The ring finger of a bionic hand stands on a hinged piece of palm that folds 12 degrees, so that the hand cups.

Datum is the hinge bolt (M5): a runs along it from its head, b outward, z toward the palm's face. The hand is 15 mm thick, z = ±7.5.

- Along the bolt you have a = 25.0 to 46.3. The palm's wall stands at b = -7.9.
- Neighbours' flanks (a, b): (25, 12) to (37, 30), and (46, 4.5) to (66, 17).
- Finger pin: 3 mm, at (65.6, 30.1), z = 0; the finger points 35 degrees outward from the bolt. Its fork is 17 mm wide with an 8.0 mm slot, and swings 80 degrees from straight. The fork ends 7.7 mm behind the pin, and the slot's floor lies 8.0 mm ahead of it.
- Two cords leave the palm at a = 33, z = +4.2 and -5.0, and pass the finger pin on both sides at about 5 mm. Pull: 59 N steady, 176 N at stall.
- Back cover: 2.5 mm screw at (40.6, 18.7), 3.3 mm locating hole at (49.3, 27.2).

Ten a year.

The cords have to cross the hinge without rubbing on the bolt. A 9 mm slot through the barrel, 4 mm past the bolt's axis, lets one pass above it and one below. Lugs of 4.7 and 7 mm remain. At stall they press on the bolt with 176 / (11.7 × 5) = 3 MPa.

From there, 2.2 mm channels lead to a tongue 7.4 mm thick, which leaves 0.3 mm a side in the fork. The closing cord's channel lies 0.8 mm deeper and turns round a lip of 2 mm radius, so the curled finger doesn't kink it. The tongue is round on the palm side and square on the back, where it stops the straight finger.

Above the bolt the hinge face slopes back by 1.3 mm, and its top edge stops the folded wing against the palm's wall. That happens at 15 degrees, or at 12 when the cord has taken up the 0.3 mm of play at the bolt. With a slope of 2 mm the wing would fold on to 22 degrees, or to 19 with the play taken up.

PLA is printed with the palm side down. The cover's 3 mm peg then points up, and both hinge holes are drilled to size.

CAD program (FreeCAD, mm):

```python
"""Ring wing, drawn in the hand's axes: x points along the straight finger, z out of the palm.

The brief's datum, the hinge bolt's head, lies at (18, 27, 0) here, and its a axis is turned 35 degrees from x toward -y.
"""

import math
import FreeCAD as App
import Part
from FreeCAD import Vector

PLAY = 0.3  # between pieces that move on each other
SCREW_D, SCREW_LENGTH = 2.5, 10
BOLT_D, BOLT_LENGTH = 5, 55
PALM_T = 15
PALM_CORNER = 1.2
HEIGHT, TONGUE, LEVER = 15, 7.4, 5  # lever: from the pin to each cord
PIN_FREE = 3.2
CHANNEL_D = 2
TONGUE_MOUTH = 3.5
LIP_R, LIP_DROP = 2, 0.8  # the closing cord bends round a lip in each tongue, and its channel lies so much deeper there
WING_START, WING_ANGLE = (18, 27), -35  # the slanted bolt's head and heading
WING_SPLIT, WING_END = 25, 46  # along that bolt
RING_SLOT = (30, 39)
SLOT_DEPTH = 4
COVER_SCREW, COVER_PEG = (62, 19), (74, 21)
COVER_SEAT_Z = -12

X, Y, Z = Vector(1, 0, 0), Vector(0, 1, 0), Vector(0, 0, 1)
KNUCKLE = Vector(89, 14, 0)
WING = App.Placement(Vector(*WING_START, 0), App.Rotation(Z, WING_ANGLE))
HINGE_R = PALM_T / 2
REACH = HEIGHT / 2 + 0.2  # from a finger pin to the end of its fork or tongue


def channel_z(side):
    """A cord's channel in a tongue or in the palm: side is 1 for the closing cord and -1 for the opening one."""
    return LEVER - LIP_DROP if side > 0 else -LEVER


def root(across=0.0):
    """A point of the face on which a digit's first tongue stands."""
    return KNUCKLE + Vector(-REACH - PLAY, across, 0)


def on_wing(along, out):
    return WING.multVec(Vector(along, out, 0))


def both(half):
    return -half, half


def block(x, y, z):
    """A box between two values on each axis."""
    return Part.makeBox(x[1] - x[0], y[1] - y[0], z[1] - z[0], Vector(x[0], y[0], z[0]))


def rod(a, b, d):
    """A cylinder from one point to another."""
    way = b - a
    return Part.makeCylinder(d / 2, way.Length, a, way)


def prism(corners, way):
    return Part.Face(Part.makePolygon(corners + corners[:1])).extrude(way)


def round_corners(shape, r):
    """Fillets the upright edges of a plate."""
    return shape.makeFillet(r, [e for e in shape.Edges if e.BoundBox.ZLength > 1])


def tongue_ways():
    """In a tongue: the groove round the hub that both cords run on, their channels, and the pin's hole."""
    r, closing = REACH, channel_z(1)
    groove = block((-TONGUE_MOUTH, r + 1), both(CHANNEL_D / 2 + 0.1), both(r + 1))
    groove = groove.cut(rod(Vector(0, -2, 0), Vector(0, 2, 0), 2 * LEVER - 1.2))
    groove = groove.cut(block((-TONGUE_MOUTH, 0), both(2), both(LEVER - CHANNEL_D / 2 - 0.2)))
    opening_way = rod(Vector(-r - 1, 0, -LEVER), Vector(0.5 - TONGUE_MOUTH, 0, -LEVER), CHANNEL_D)
    # the closing cord's channel turns up round the lip, into the groove
    turn = Vector(0.1 - TONGUE_MOUTH - LIP_R, 0, closing)
    straight = rod(Vector(-r - 1, 0, closing), turn, CHANNEL_D)
    section = Part.Face(Part.Wire(Part.makeCircle(CHANNEL_D / 2, turn, X)))
    bend = section.revolve(turn + Vector(0, 0, LIP_R + CHANNEL_D / 2), Vector(0, -1, 0), 90)
    pin = rod(Vector(0, -TONGUE, 0), Vector(0, TONGUE, 0), PIN_FREE)
    return groove.multiFuse([opening_way, straight, bend, pin]).removeSplitter()


def palm_slab(outline, bevelled):
    """A piece of the palm; the sides that are listed are bevelled toward the palm's face."""
    corners = [Vector(p.x, p.y, -PALM_T / 2) for p in outline]
    slab = round_corners(prism(corners, Vector(0, 0, PALM_T)), PALM_CORNER)
    for k, size in bevelled.items():
        a, b = outline[k], outline[(k + 1) % len(outline)]
        way = b - a
        length, side = way.Length + size, size * math.sqrt(2)
        turn = App.Rotation(Z, math.degrees(math.atan2(way.y, way.x))) * App.Rotation(X, 45)
        place = App.Placement((a + b) * 0.5 + Vector(0, 0, PALM_T / 2), turn)
        slab = slab.cut(block(both(length / 2), both(side / 2), both(side / 2)).transformed(place.toMatrix()))
    return slab


def root_tongue():
    """Round on the palm side, square on the back, where it stops the straight finger."""
    r = REACH
    lines = Part.makePolygon([Vector(0, -r, r), Vector(-r - 1, -r, r), Vector(-r - 1, -r, -r), Vector(r, -r, -r), Vector(r, -r, 0)])
    arc = Part.Arc(Vector(r, -r, 0), Vector(r * math.sqrt(0.5), -r, r * math.sqrt(0.5)), Vector(0, -r, r)).toShape()
    side_view = Part.Face(Part.Wire(lines.Edges + [arc])).extrude(Vector(0, 2 * r, 0))
    plan = round_corners(block((-2 * r, r), both(TONGUE / 2), both(HEIGHT / 2)), PALM_CORNER)
    return side_view.common(plan)


def cord_channels(start, end):
    """Two channels, one on each side of the pins; each runs a little past its ends."""
    channels = []
    for side in (-1, 1):
        a, b = (Vector(p.x, p.y, channel_z(side)) for p in (start, end))
        past = (b - a).normalize() * 1.2
        channels.append(rod(a - past, b + past, CHANNEL_D + 0.2))
    return channels


outline = [on_wing(WING_SPLIT + PLAY, -HINGE_R), on_wing(WING_SPLIT + PLAY, 9), Vector(65, 28, 0), root(9), root(-8.5),
           on_wing(WING_END, 7.5), on_wing(WING_END, -HINGE_R)]
bevelled = {2: 1}

part = palm_slab(outline, bevelled)

# the face that stops the folded wing
stop = prism([Vector(0, -HINGE_R, 0), Vector(0, -HINGE_R + 1.3, HINGE_R), Vector(0, -HINGE_R + 1.3, PALM_T),
              Vector(0, -PALM_T, PALM_T), Vector(0, -PALM_T, 0)], Vector(BOLT_LENGTH, 0, 0))
part = part.cut(stop.transformed(WING.toMatrix()))

slot = block(RING_SLOT, (-PALM_T, SLOT_DEPTH), both(PALM_T))
part = part.cut(slot.transformed(WING.toMatrix()))

part = part.fuse(root_tongue().translated(KNUCKLE)).removeSplitter()
part = part.cut(tongue_ways().translated(KNUCKLE))

# the hole of the palm bolt
part = part.cut(rod(on_wing(-1, 0), on_wing(BOLT_LENGTH + 1.5, 0), BOLT_D + PLAY))

for channel in cord_channels(on_wing(36, SLOT_DEPTH), root()):
    part = part.cut(channel)

pilot_d = round(0.8 * SCREW_D - 0.02, 1)
part = part.cut(Part.makeCylinder(pilot_d / 2, SCREW_LENGTH + 1, Vector(*COVER_SCREW, COVER_SEAT_Z)))
peg = Part.makeCylinder(1.5, 1.2, Vector(*COVER_PEG, -PALM_T / 2 - 1.2))  # clocks the cover
part = part.fuse(peg)

result = part.removeSplitter()
Part.show(result)
```
